- Lifts a sixth of a 65 g toy drone, turning clockwise seen from above.
- Datum: top of the motor's tower, z up along the shaft.
- Shaft: plain, 1.0 mm, ends at z 4.4. The tower's top is fixed, so stay clear of it.
- Hover: 0.106 N at about 16,000 rpm with 0.7 mN m. Full throttle: up to 20,500 rpm and 1.1 mN m.
- Room: 30 mm radius; the next rotor's axis is 63.5 mm away. Stay below z 12, so that an upturned aircraft doesn't rest on it.
- Hits grass, curtains and fingers; the owner pulls it off and presses on a new one.
- Needed: 300,000 a year.

PP bends when it strikes something and costs little, so I injection mould hub and both blades in one piece. The diameter is 55 mm, which leaves 8.5 mm to a neighbour of the same size.

The blade twists from 32° near the hub to 10.5° at the tip, since the tip moves faster. Seen from above, its chord peaks at 7.5 mm, two thirds of the way out. Measured upright, it's 0.85 mm thick in the middle and 0.6 mm at the edges, so that the melt fills them; square to the steep root that's about 0.73 and 0.5 mm. At 20,500 rpm a blade of 0.11 g, centred at 15.4 mm, pulls with about 8 N; over 2.7 mm² at the root that's 3 MPa, little for PP.

Only the bore holds it: 0.95 mm on a 1.0 mm shaft, 3.9 mm deep. At ±0.03 mm the squeeze stays between 0.02 and 0.08 mm, so each cavity has to be gauged. The hub starts 0.5 mm above the tower.

Three of the drone's six propellers turn the other way; they are mirror images of this one and fit the same shaft. Without a mark the owner could easily press on a wrong one, which pushes down and tips the aircraft over at take-off. So both blades carry a raised letter on top, 2 mm high and 0.2 mm proud, 8 mm from the axis: A on this one, B on its mirror image. The owner's leaflet must show where they go: A on the front left, rear left and middle right arms, B on the other three.

CAD program (FreeCAD, mm):

```python
"""Propeller CW, drawn in the aircraft's frame: the brief's datum, the tower's top, lies at z = 11."""

import math
import FreeCAD as App
import Part
from FreeCAD import Vector

LEAD_IN = 0.3
HUB_D, HUB_NECK_D, HUB_Z, HUB_SHOULDER_Z, HUB_TOP, BLADE_Z = 4, 3, 11.5, 13.4, 17.2, 15.2
HUB_BORE = 0.95
HUB_BORE_L = 3.9
BLADE = [(1, 3.2, 32), (3, 3.9, 31), (6, 5.3, 28), (10, 6.6, 23), (14, 7.3, 19), (18, 7.5, 15.5), (22, 7.1, 13),
         (25, 6.3, 11.5), (27.4, 5, 10.5)]
BLADE_T, BLADE_EDGE, CAMBER = 0.85, 0.6, 0.04  # edges thick enough for the melt to fill
MARK_R, MARK_H = 8, 0.2  # a raised letter on each blade tells the hand
MARKS = {-1: [[(-0.9, -1), (-0.5, -1), (-0.34, -0.5), (0.34, -0.5), (0.5, -1), (0.9, -1), (0.25, 1), (-0.25, 1)],  # A: its outline, then its hole
              [(-0.22, -0.15), (0.22, -0.15), (0, 0.54)]],
         1: [[(-0.7, -1), (0.45, -1), (0.8, -0.65), (0.8, -0.3), (0.55, 0.05), (0.7, 0.3), (0.7, 0.7), (0.4, 1), (-0.7, 1)],  # B, with two holes
             [(-0.35, -0.65), (0.4, -0.65), (0.4, -0.15), (-0.35, -0.15)],
             [(-0.35, 0.2), (0.35, 0.2), (0.35, 0.65), (-0.35, 0.65)]]}


def blade_line(chord, angle, hand, share):
    """A point of the blade's camber line; share runs from -1 at one edge to 1 at the other."""
    y = share * chord / 2
    return y, BLADE_Z + hand * y * math.tan(math.radians(angle)) + CAMBER * chord * (1 - share ** 2)


def spline(points):
    curve = Part.BSplineCurve()
    curve.interpolate(points)
    return curve.toShape()


def polygon_face(points):
    return Part.Face(Part.makePolygon(points + points[:1]))


def letter_prism(points):
    face = polygon_face([Vector(MARK_R + x, y, HUB_Z) for x, y in points])
    return face.extrude(Vector(0, 0, HUB_TOP - HUB_Z))


def propeller(hand):
    """hand 1 lifts when it turns anticlockwise seen from above, -1 clockwise."""
    sections = []
    for r, chord, angle in BLADE:
        line = [Vector(r, *blade_line(chord, angle, hand, share)) for share in (-1, 0, 1)]
        top, under = ([p + Vector(0, 0, way * t / 2) for p, t in zip(line, (BLADE_EDGE, BLADE_T, BLADE_EDGE))] for way in (1, -1))
        sections.append(Part.Wire([
            spline(top),
            Part.makeLine(top[2], under[2]),
            spline(under[::-1]),
            Part.makeLine(under[0], top[0]),
        ]))
    blade = Part.makeLoft(sections, True, False, False, 8)  # solid, smooth, open, degree up to 8

    # the letter, cut out of a blade that lies higher by MARK_H
    outline, *holes = MARKS[hand]
    mark = letter_prism(outline)
    for hole in holes:
        mark = mark.cut(letter_prism(hole))
    mark = mark.common(blade.translated(Vector(0, 0, MARK_H)))
    blade = blade.fuse(mark)

    profile = [(0, HUB_Z), (HUB_NECK_D / 2, HUB_Z), (HUB_NECK_D / 2 + 0.05, HUB_SHOULDER_Z - 0.4), (HUB_D / 2 - 0.04, HUB_SHOULDER_Z),
               (HUB_D / 2, BLADE_Z), (HUB_D / 2 - 0.06, HUB_TOP), (0, HUB_TOP)]
    hub = polygon_face([Vector(x, 0, z) for x, z in profile]).revolve(Vector(0, 0, 0), Vector(0, 0, 1), 360)
    rim = [e for e in hub.Edges if isinstance(e.Curve, Part.Circle) and abs(e.Curve.Center.z - HUB_TOP) < 0.01]
    hub = hub.makeFillet(0.8, rim)

    part = hub.multiFuse([blade, blade.rotated(Vector(0, 0, 0), Vector(0, 0, 1), 180)]).removeSplitter()
    part = part.cut(Part.makeCylinder(HUB_BORE / 2, HUB_BORE_L, Vector(0, 0, HUB_Z)))
    part = part.cut(Part.makeCone(HUB_BORE / 2 + LEAD_IN, HUB_BORE / 2, LEAD_IN, Vector(0, 0, HUB_Z)))
    return part.removeSplitter()


result = propeller(-1)
Part.show(result)
```
